This is the long side of a drone's cargo box, and it hangs the box from the aircraft. Heights are from the box's underside, lengths from its middle, widths from its centre plane.

- It rides on a rail, 2 mm thick, whose upper face is 378 mm high and spans 185 to 197 mm. The box slides on lengthwise.
- Five cross bearers, reaching out to 197.5 mm, rest on it 1 mm up, at 0, ±160 and ±320 mm.
- The end wall and the door's header close the box at ±336 mm and fix to this part.
- A 32 mm wide strap joins both sides at mid-length, from 349 mm up.
- Battery cages outside leave room out to 203 mm.
- Staff must see the parcel through it; a clear film will cover the openings.
- A hard landing puts about 1 kN on each side.
- 400 a year, as light as possible.

A solid panel would hide the parcel and waste weight, so I make an open frame. It is lasered from 1 mm 5052 and bent, with a 14 mm flange on all four edges.

The top flange hangs on the rail with 11 mm of overlap. Its free corners are cut back 6 mm to lead the box on. The bottom flange carries the bearers, and the end flanges take the wall and header rivets.

Three 12 mm posts stand over the inner bearers, so floor load goes straight up. With the 20 mm corner posts they give 76 mm², and 1,000 / 76 = 13 MPa. Corner gussets of 40 mm keep the frame square.

The flanges are the weak places. Spread evenly, 1 kN bends the top one to 1,000 × 8 / 112 = 71 MPa, against a yield of 193. The load gathers near the ends, though.

The bottom one is worse off, for each inner bearer brings 250 N to a short piece of it. Riveted down tight, the bearer presses with its end, 2 mm from the middle of the web, on some 19 mm of flange: 250 × 2 / 3.2 = 156 MPa. Only 1 mm further in it is 250 × 3 / 3.5 = 214 MPa, and the flange takes a set. A drop test must settle both. If the bottom flange bends, an angle riveted to each bearer's side and to the web must take the load.

The model, in CadQuery:

```python
"""Box side, lying on its outer face: x runs along the box from its middle, and z inward from 200 mm off the centre plane.

y is the height above the ground under the standing drone; the box's underside is at y = 48.
"""

import math
import cadquery as cq

Z_LOW = 455
RIVET_HOLE = 3.3
TUBE_H = 32
FLOOR = Z_LOW - TUBE_H / 2
SHEET = 1
UNDER = FLOOR - SHEET
BOX_X, BOX_Y, BOX_H, BOX_T, BOX_FLANGE, BOX_LEAD = 336, 200, 379, 1, 14, 6
RAIL_H = 14
RAIL_T = 2
BOX_TOP = UNDER - RAIL_H + RAIL_T + BOX_T
BOX_Z, WALL_TOP = BOX_TOP - BOX_H, UNDER - RAIL_H - 2
POST_PITCH, POST_W, CORNER_POST, BOX_RAIL, BOX_GUSSET, POST_GUSSET = 160, 12, 20, 26, 40, 10
BEARER_X = [k * POST_PITCH for k in range(-2, 3)]
FLOOR_LINE = 192.5
WALL_RIVET_Z = (75, 175, 275, 375, 410)
TOP_TIE_END = 397
TOP_TIE_RIVETS = [(-9, 406), (9, 406)]


def bend_radius(t):
    return max(t, 1)


def flange(t, turn, edge, reach, start, end):
    """A right-angled flange on a sheet that lies on z = 0: its outer face at edge, in the direction turn."""
    r = bend_radius(t)
    root, top = edge - r - t, t + r
    s, c = math.sin(math.radians(45)), 1 - math.cos(math.radians(45))
    return (
        cq.Workplane("XZ", origin=(0, start, 0))
        .moveTo(root, 0)
        .threePointArc((root + (r + t) * s, (r + t) * c), (edge, top))
        .lineTo(edge, reach)
        .lineTo(edge - t, reach)
        .lineTo(edge - t, top)
        .threePointArc((root + r * s, t + r * c), (root, t))
        .close()
        .extrude(start - end)
        .rotate((0, 0, 0), (0, 0, 1), turn)
    )


# The base, between the bends
BEND = bend_radius(BOX_T) + BOX_T
flat_x, flat_low, flat_high = BOX_X - BEND, BOX_Z + BEND, BOX_TOP - BEND
panel = (
    cq.Workplane("XY", origin=(0, flat_low, 0))
    .box(2 * flat_x, flat_high - flat_low, BOX_T, centered=(True, False, False))
)

# the top flange rides on the rail
top_flange = (
    flange(BOX_T, 90, BOX_TOP, BOX_FLANGE, -flat_x, flat_x)
    .edges("|Y and >Z")
    .chamfer(BOX_LEAD)
)
wall_low = BOX_Z + 2 * BOX_T
panel = (
    panel.union(top_flange)
    .union(flange(BOX_T, 270, -BOX_Z, BOX_FLANGE, -flat_x, flat_x))
    .union(flange(BOX_T, 0, BOX_X, BOX_FLANGE, wall_low, WALL_TOP))
    .union(flange(BOX_T, 180, BOX_X, BOX_FLANGE, -WALL_TOP, -wall_low))
)

# Rivet holes in the bottom flange, the end flanges and the base
rivet_line = BOX_Y - FLOOR_LINE
bottom_holes = (
    cq.Workplane("XZ", origin=(0, BOX_Z + 1.5 * BOX_T, 0))
    .pushPoints([(x, rivet_line) for x in BEARER_X])
    .circle(RIVET_HOLE / 2)
    .extrude(3 * BOX_T)
)
end_holes = (
    cq.Workplane("YZ")
    .pushPoints([(y, rivet_line) for y in WALL_RIVET_Z])
    .circle(RIVET_HOLE / 2)
    .extrude(BOX_X + 1, both=True)
)
tie_holes = (
    cq.Workplane("XY")
    .pushPoints(TOP_TIE_RIVETS)
    .circle(RIVET_HOLE / 2)
    .extrude(BOX_T)
)
panel = panel.cut(bottom_holes).cut(end_holes).cut(tie_holes)

# A window from post to post, with a gusset in each corner
half, low, high = BOX_X - CORNER_POST, BOX_Z + BOX_RAIL, TOP_TIE_END
edges = [-half, *[x + side for x in BEARER_X[1:-1] for side in (-POST_W / 2, POST_W / 2)], half]
for a, b in zip(edges[::2], edges[1::2]):
    left, right = (BOX_GUSSET if abs(x) == half else POST_GUSSET for x in (a, b))
    window = (
        cq.Workplane("XY")
        .polyline([
            (a + left, low), (b - right, low), (b, low + right), (b, high - right),
            (b - right, high), (a + left, high), (a, high - left), (a, low + left),
        ])
        .close()
        .extrude(BOX_T)
    )
    panel = panel.cut(window)

result = panel
```
